Three coaxial leads pass from a coater's cabinet to its sputter guns through a 94 x 32 slot in the deck. This part carries their connectors and holds the leads above.

From the slot's middle, x runs across, y along, z up. The deck has M4 threads at x ±10, y ±54, and a Ø28 hose hole at x 50. The connectors, N adapters, stand upright along x = 0. Each has a 15.88 thread with a flat 6.8 from its axis, a 20 mm hexagon above, and a 19 mm nut below that hangs in the slot.

At z 185 the leads are tied: in the middle a 19.5 mm bundle of hoses with the DC lead, on each side a 9.9 mm RF lead. The RF leads run warm and need 15 mm of air beside the bundle. Allow 30 N of pull there, either way. The leads' screens are earthed through this part. Dry room, 40 a year.

The connectors need a horizontal face and the leads an upright one, so one folded sheet does both: a 120 x 56 foot over the slot and a leg 200 high on the side away from the hose hole.

The adapters stand 34 mm apart. Between bundle and RF lead this leaves 34 - 9.75 - 4.95 = 19 mm of air, and the outer nuts' corners end at 45 mm, inside the slot's 47. The holes are D-shaped, so an adapter can't turn while its plug is tightened. Above each one, a pair of slots in the leg takes a cable tie.

The sheet is 3 mm 5052, which folds well. A pull of 30 N at 185 mm gives 5.6 N m. Even if all of it crossed the foot in line with the three holes, that is 5,550 / (72 x 3² / 6) = 51 MPa, well below yield.

Laser cutting makes holes and slots in one go. The aluminium stays bare, since paint would insulate the screens.

CAD program (build123d, mm):

```python
"""Gun panel. The guns' leads plug in here; its upright leg carries the loom, and an RF lead well clear on each side of it.

The origin lies on the deck at the leg's outer face, and the slot's middle at x = -30. x and y run opposite to the brief's: here +x points away from the hose hole."""

from build123d import *

CLEAR = {3: 3.4, 4: 4.5, 5: 5.5, 6: 6.6, 8: 9}
SHEET = 1.5
BEND_REACH = 2  # a fold's outer radius, in thicknesses
GUN_PANEL_W = 120
GUN_PANEL_OUT = 56
GUN_PANEL_H = 200
GUN_PANEL_T = 3
GUN_PANEL_MID = 30
GUN_PANEL_PITCH = 34
GUN_PANEL_SCREWS = (20, 108)
GUN_PANEL_HEAD = 96
LOOM_TIE_Z = GUN_PANEL_H - 15
N_THREAD = 15.88
N_FLAT = 6.8
TIE_BRIDGE = 8
TIE_SLOT = (3, 6)
UP = (0, 0, 1)
LEFT = (-1, 0, 0)
RIGHT = (1, 0, 0)
BACK = (0, 1, 0)
CUT = Mode.SUBTRACT
ON_FLOOR = (Align.CENTER, Align.CENTER, Align.MIN)


def at(point, z=UP, x=None):
    """A place: its origin, the way of its z and, if it matters, of its x."""
    return Plane(origin=point, z_dir=z, x_dir=x or (BACK if abs(Vector(z).normalized().X) > 0.999 else RIGHT if abs(Vector(z).X) < 1e-6 else None)).location


def outline(points, plane=Plane.XY, radius=0):
    with BuildSketch(plane) as sketch:
        with BuildLine():
            Polyline(*points, close=True)
        make_face()
        if radius:
            fillet(sketch.vertices(), radius)
    return sketch.sketch


def prism(points, plane, start, end, radius=0, mode=Mode.ADD):
    extrude(outline(points, plane.offset(start), radius), end - start, dir=plane.z_dir, mode=mode)


def rod(d, start, end, mode=Mode.ADD):
    way = Vector(end) - Vector(start)
    with Locations(at(start, way)):
        Cylinder(d / 2, way.length, align=ON_FLOOR, mode=mode)


def disc(d, z0, z1, mode=Mode.ADD):
    rod(d, (0, 0, min(z0, z1)), (0, 0, max(z0, z1)), mode)


def bore(d, z0, z1):
    disc(d, z0, z1, CUT)


def block(x0, x1, y0, y1, z0, z1, radius=0, mode=Mode.ADD):
    """A box; radius rounds its edges along z."""
    box = Solid.make_box(abs(x1 - x0), abs(y1 - y0), abs(z1 - z0), Plane((min(x0, x1), min(y0, y1), min(z0, z1))))
    add(box.fillet(radius, box.edges().filter_by(Axis.Z)) if radius else box, mode=mode)


def slab(w, h, z0, z1, radius=0, mode=Mode.ADD):
    block(-w / 2, w / 2, -h / 2, h / 2, z0, z1, radius, mode)


def fold(length, leg, thick=SHEET):
    """A bend along y and the leg that rises from it: the sheet lies on z = 0 toward -x, the leg's outside is x = 0."""
    reach = BEND_REACH * thick
    with BuildPart() as bend:
        with BuildSketch(Plane.XZ):
            with Locations((-reach, reach)):
                Circle(reach)
                Circle(reach - thick, mode=CUT)
                Rectangle(reach, reach, align=(Align.MIN, Align.MAX), mode=Mode.INTERSECT)
            with Locations((0, reach)):
                Rectangle(thick, leg - reach, align=(Align.MAX, Align.MIN))
        extrude(amount=length / 2, both=True)
    return bend.part


def gun_panel_spots():
    return [(-GUN_PANEL_MID, GUN_PANEL_PITCH * k) for k in (1, 0, -1)]


half, head = GUN_PANEL_W / 2, GUN_PANEL_HEAD / 2
with BuildPart() as panel:
    add(fold(GUN_PANEL_W, GUN_PANEL_H, GUN_PANEL_T))
    block(-GUN_PANEL_OUT, -BEND_REACH * GUN_PANEL_T, -half, half, 0, GUN_PANEL_T)
    for side in (-1, 1):
        prism([(side * half, 20), (side * half, GUN_PANEL_H), (side * head, GUN_PANEL_H)], Plane.YZ, -GUN_PANEL_T, 0, mode=CUT)
    with Locations(*gun_panel_spots()):  # D holes
        bore(N_THREAD + 0.2, 0, GUN_PANEL_T)
        block(N_FLAT + 0.1, N_THREAD / 2 + 1, -5, 5, 0, GUN_PANEL_T)
    with Locations((-GUN_PANEL_MID, 0)), GridLocations(*GUN_PANEL_SCREWS, 2, 2):
        bore(CLEAR[4], 0, GUN_PANEL_T)
    with Locations(*[at((0, y, LOOM_TIE_Z), LEFT) for _, y in gun_panel_spots()]), GridLocations(2 * TIE_BRIDGE, 0, 2, 1):
        slab(*TIE_SLOT, 0, GUN_PANEL_T, mode=CUT)

result = panel.part
```
